This nut holds up the arm of a jib crane, with its load, and sets the preload of the elbow's two tapered roller bearings. It screws down an upright M80 × 2 spindle onto a sleeve whose flat top runs from 87 to 108 mm across.

Measure heights from the sleeve's top. The bearing housing's rim, which doesn't turn with the nut, stands at 7 and has a bore of 132 mm. Above it a removable cover leaves 126 mm across. A circlip on the spindle sits at 23.5 and should catch the nut if it ever works loose.

With the cover off, a fitter must reach the nut from the side, above the rim. He draws it to about 60 N m, locks it at whatever angle that gives, and may later reset it by a sixteenth of a turn. The spindle swings both ways, so the lock matters. In service the nut carries about 13 kN. Yearly need: 150.

Preload can end at any angle, so tabs or keyways with fixed steps won't do. I split the nut with a 3 mm slit and pull it shut on the thread with an M8 screw across the slit.

It is turned from C45 heavy tube, then slotted and drilled. At 120 mm across it clears the cover by 3 all round. At 22 high it stops 1.5 short of the circlip. Taking half that height as thread roots, 13,000 / (π × 80 × 11) = 4.7 MPa.

The rim hides the lowest 7 mm, and that sets the heights. Four spanner slots, 14 wide and 9 deep, start at 8. The screw lies at 11, where its 6 mm key just passes over the rim. Its head sits in a 14 mm pocket, with 4 mm of steel left above and below.

The first slot is 55° from the slit, which keeps the slots clear of both the pocket and the tapped hole.

The part in OpenSCAD (millimetres):

```openscad
// Elbow lock nut.

$fn = 192;

EDGE_BREAK = 0.5;
DRILL_POINT = 140;
thread = 80;  // ISO 261 M80 x 2
nut_d = 120;
nut_h = 22;
clamp_r = 50;
SLIT = 3;
// for a hook spanner
SLOTS = 4;
SLOT_W = 14;
SLOT_DEPTH = 9;
SLOT_R = 3.5;
SLOT_FLOOR = 8;
SLOT_TURN = 55;  // from the slit to the first slot
// on one side of the slit
CLAMP_HOLE = 9;
CLAMP_POCKET = 14;
CLAMP_GRIP = 12;
// M8 on the other
CLAMP_CORE = 6.8;
CLAMP_TAP = 16;
CLAMP_DRILL = 20;
CLAMP_SCREW_D = 8;
eps = 0.01;

// A blind tapped hole below the origin, with the drill's point.
module tapped_hole(d, depth, core, drilled) {
    point = core / 2 / tan(DRILL_POINT / 2);
    rotate_extrude()
        polygon([
            [0, 0], [d / 2, 0], [d / 2, -depth], [core / 2, -depth],
            [core / 2, -drilled], [0, -drilled - point]
        ]);
}

// The seat of the clamp screw's head in a split nut.
module clamp_place() {
    translate([clamp_r, CLAMP_GRIP, nut_h / 2])
        rotate([-90, 0, 0])
            children();
}

// The ring, with its edges broken.
module ring() {
    ri = thread / 2;
    ro = nut_d / 2;
    c = EDGE_BREAK;
    rotate_extrude()
        polygon([
            [ri + c, 0], [ro - c, 0], [ro, c], [ro, nut_h - c],
            [ro - c, nut_h], [ri + c, nut_h], [ri, nut_h - c], [ri, c]
        ]);
}

difference() {
    ring();

    for (i = [0 : SLOTS - 1])
        rotate([0, 0, SLOT_TURN + i * 360 / SLOTS])
            translate([nut_d / 2, 0, SLOT_FLOOR])
                linear_extrude(nut_h)
                    offset(r = SLOT_R)
                        square([2 * (SLOT_DEPTH - SLOT_R), SLOT_W - 2 * SLOT_R], center = true);

    clamp_place() {
        linear_extrude(nut_d / 2)
            hull() {
                circle(d = CLAMP_POCKET);
                translate([CLAMP_POCKET, 0])
                    circle(d = CLAMP_POCKET);
            }
        translate([0, 0, -CLAMP_GRIP]) {
            cylinder(d = CLAMP_HOLE, h = CLAMP_GRIP + eps);
            tapped_hole(CLAMP_SCREW_D, CLAMP_TAP, CLAMP_CORE, CLAMP_DRILL);
        }
    }

    translate([0, -SLIT / 2, -eps])
        cube([nut_d, SLIT, nut_h + 2 * eps]);
}
```
